- Job: closes the rear of a fixed hub in a jet pump, keeps water from the bearing inside, and leads the flow together behind the hub.
- Datum: the hub's rear face, on the axis.
- Hub: 44 mm across. Inside it an M30 × 1.5 thread runs from 3.5 to 12 mm deep; ahead of the thread the mouth is 30.6 mm across.
- Inside, a turning shaft ends 6 mm below the face. Its nut measures 15 mm over the corners.
- Nozzle round it: 110 mm bore until 10 mm behind the face, then a smooth curve down to 65 mm at 135 mm.
- It is unscrewed from astern, through the nozzle, to reach the shaft nut.
- Sea water at 3 to 8 m/s, with sand.
- 100 a year.

This is a round plug with a thread, so I turn it from acetal rod. Acetal takes up little water, doesn't corrode, and won't seize in an anodised aluminium thread.

Outside it carries on the hub's 44 mm for a short way, then bends gently into a straight taper, with a blunt end 60 mm behind the face. A hub cut off square would leave a dead, swirling pocket just ahead of the outlet.

Inside it is hollow, 20 mm across and 16 mm deep, which is 2.5 mm a side wider than the nut's corners and clears the shaft's end by 10 mm.

The thread fills the hub's 8.5 mm. Between thread and shoulder a groove with a 27.4 mm root holds a 27 × 2 O-ring. In the 30.6 mm mouth it has 1.6 mm of room and is squeezed by 20 %. The shoulder stops on the hub's face, so the seal never depends on how hard the cone is tightened.

A slot 2 mm wide and 4 mm deep in the tip takes a long screwdriver.

CAD program (CadQuery, mm):

```python
"""Tail cone. A screwdriver reaches its slot through the nozzle."""

import cadquery as cq

HUB_D = 44
CONE_THREAD = 30
CONE_LENGTH = 60

CONE_PLUG, CONE_RING = 12, (-3.3, 0)  # its O-ring lies in the thread's relief
TAIL_CONE = [
    (0, 4),
    (10, 4),
    (10, -CONE_PLUG),
    (CONE_THREAD / 2 - 1, -CONE_PLUG),
    (CONE_THREAD / 2, 1 - CONE_PLUG),
    (CONE_THREAD / 2, CONE_RING[0]),
    (CONE_THREAD / 2 - 1.3, CONE_RING[0]),
    (CONE_THREAD / 2 - 1.3, CONE_RING[1]),
    (HUB_D / 2, 0),
    (HUB_D / 2, 18),
    (7, CONE_LENGTH),
    (0, CONE_LENGTH),
]

section = (
    cq.Sketch()
    .polygon([*TAIL_CONE, TAIL_CONE[0]])
    .vertices(cq.selectors.NearestToPointSelector((HUB_D / 2, 18, 0)))
    .fillet(60)
    .reset()
    .vertices(cq.selectors.NearestToPointSelector((7, CONE_LENGTH, 0)))
    .fillet(3)
    .reset()
)

slot = cq.Workplane("XY", origin=(0, 0, CONE_LENGTH - 4)).box(
    HUB_D, 2, 4, centered=(True, True, False)
)

cone = (
    cq.Workplane("XZ")
    .placeSketch(section)
    .revolve(360, (0, 0, 0), (0, 1, 0))
    .cut(slot)
)

result = cone
```
